When a firefighting robot is stuck, a crew hitches a line to two posts on its nose and drags it out. This is one of those posts.

- It is welded into a 20.3 mm hole in the nose plate, which is 6 mm stainless sheet. The plate's outer face looks forward and 28.3° downward, and the post stands square to it.
- A 4 mm steel pin crosses the post and keeps the line from slipping off. It must hang plumb, and its axis meets the post's axis 18 mm out from the plate. The pin is bent over at its top and about 70 mm tall. It is welded in before the post goes on the nose, where the leaning plate leaves only 25 mm above the hole.
- The robot weighs 2.8 kN. With its tracks locked and a grip of 1, each post takes 1.4 kN in any direction away from the nose.
- It stands in water, soot and road dirt.
- 200 a year.

Stainless 304 welds to the nose plate and needs no paint where a line would rub it off. The post is round, so it is turned from 40 mm bar.

A 20 mm spigot, as long as the plate is thick, centres it in the hole. Outside, a collar of 36 mm by 6 covers the hole's edge and carries the weld. From there a 22 mm shank reaches 26 mm out, to a head of 36 mm by 6. A 10 mm line that pulls sideways, close under the head, bends the shank's root with 1.4 kN × 15 mm = 21 N m, which is 20 MPa on 22 mm.

A pull straight out is what the head is for. Without it the line hangs on the pin: 0.7 kN on each side of the shank, 5 mm out for a 10 mm line, bends the pin with 3.5 N m. That is 560 MPa on 4 mm, and the pin's stainless 304 yields at about 200, so it folds and the line flies off. The head reaches 7 mm past the shank, which is beyond the middle of a line that is hitched tight. Even with all 1.4 kN on one side, the head's ledge bends with 1.4 kN × 5 mm = 7 N m, which is 53 MPa on 22 mm by 6, and the shank with 1.4 kN × 16 mm = 22 N m, which is 21 MPa. A slanting pull has a share of both pulls, and even their whole sum bends the shank with only 41 MPa.

The pin keeps a slack line on. Above the shank the line passes outside the pin, where the head leaves it 11.7 mm, and below the shank it passes inside, where the collar leaves it 15.7 mm. There a straight pull presses the line against the pin. The pin therefore runs from the shank straight into a groove in the head's underside, 3 mm deep at the line's middle, and the head backs it so that it can't fold.

The pin's hole is 4.1 mm. As the post dips by 28.3° and the pin hangs plumb, the hole slants by that angle from square. Below the shank it runs on as the groove in the head. It leaves the head's rim 2 mm short of the end face, and the broken edge takes 1 mm of that. It is drilled before the shank is turned down, so that the drill has metal all round it.

A slanting hole makes the angle of welding matter. Two flats, 32 mm across on the collar, lie square to the hole's plane and let a spanner hold the post true while it is tacked.

The model, in FreeCAD:

```python
"""Tow stud. z = 0 is the nose plate's outer face; z points out of the plate and y up along it."""

import math
import FreeCAD as App
import Part
from FreeCAD import Vector

SIDES = (-1, 1)  # the flats' two sides, down and up the plate
SKIN_T = 6
LID_T = 10
DECK_Z = 396
DECK_SLOPE = 8
KINK_Y = -45
DECK = App.Placement(Vector(0, KINK_Y, DECK_Z), App.Rotation(Vector(1, 0, 0), DECK_SLOPE))  # top of the fore lid
FORE_L = 456
FORE_GAP = 2 * LID_T * math.sin(math.radians(DECK_SLOPE))
NOSE_TOP = tuple(DECK.multVec(Vector(0, -FORE_GAP - FORE_L, -2 * LID_T)))[1:]
BELLY_Z = 100
CHIN = (-382, BELLY_Z)
NOSE_LEAN = math.degrees(math.atan2(CHIN[0] - NOSE_TOP[0], NOSE_TOP[1] - CHIN[1]))
TOW_PIN_AT = 18
TOW_PIN_D = 4


def drill(place, d, depth):
    """A hole that goes in against the place's z."""
    hole = Part.makeCylinder(d / 2, depth, Vector(0, 0, -depth))
    return hole.transformed(place.toMatrix())


def flats(across, z0, z1):
    """Two spanner flats that face along Y."""
    return [Part.makeBox(3 * across, 20, z1 - z0, Vector(-1.5 * across, s * (across / 2 + 10) - 10, z0)) for s in SIDES]


TOW_HOLE = App.Placement(Vector(0, 0, TOW_PIN_AT), App.Rotation(Vector(1, 0, 0), -90 - NOSE_LEAN)) * App.Placement(Vector(0, 0, 15), App.Rotation())  # the pin hangs plumb


def tow_stud_blank(edge=1):
    """Half section about Z. Square outer edges are broken."""
    points = [
        # spigot
        (0, -SKIN_T), (10 - edge, -SKIN_T), (10, -SKIN_T + edge), (10, 0),
        # collar
        (18 - edge, 0), (18, edge), (18, 6 - edge), (18 - edge, 6),
        # shank
        (11, 6), (11, 26),
        # the head that holds the line
        (18 - edge, 26), (18, 26 + edge), (18, 32 - edge), (18 - edge, 32), (0, 32),
    ]
    points.append(points[0])
    return Part.Face(Part.makePolygon([Vector(r, 0, z) for r, z in points]))


tow = tow_stud_blank().revolve(Vector(0, 0, 0), Vector(0, 0, 1), 360)
for flat in flats(32, 0, 6):
    tow = tow.cut(flat)
tow = tow.cut(drill(TOW_HOLE, TOW_PIN_D + 0.1, 40))  # runs on as a groove in the head, which backs the pin

result = tow
Part.show(result)
```
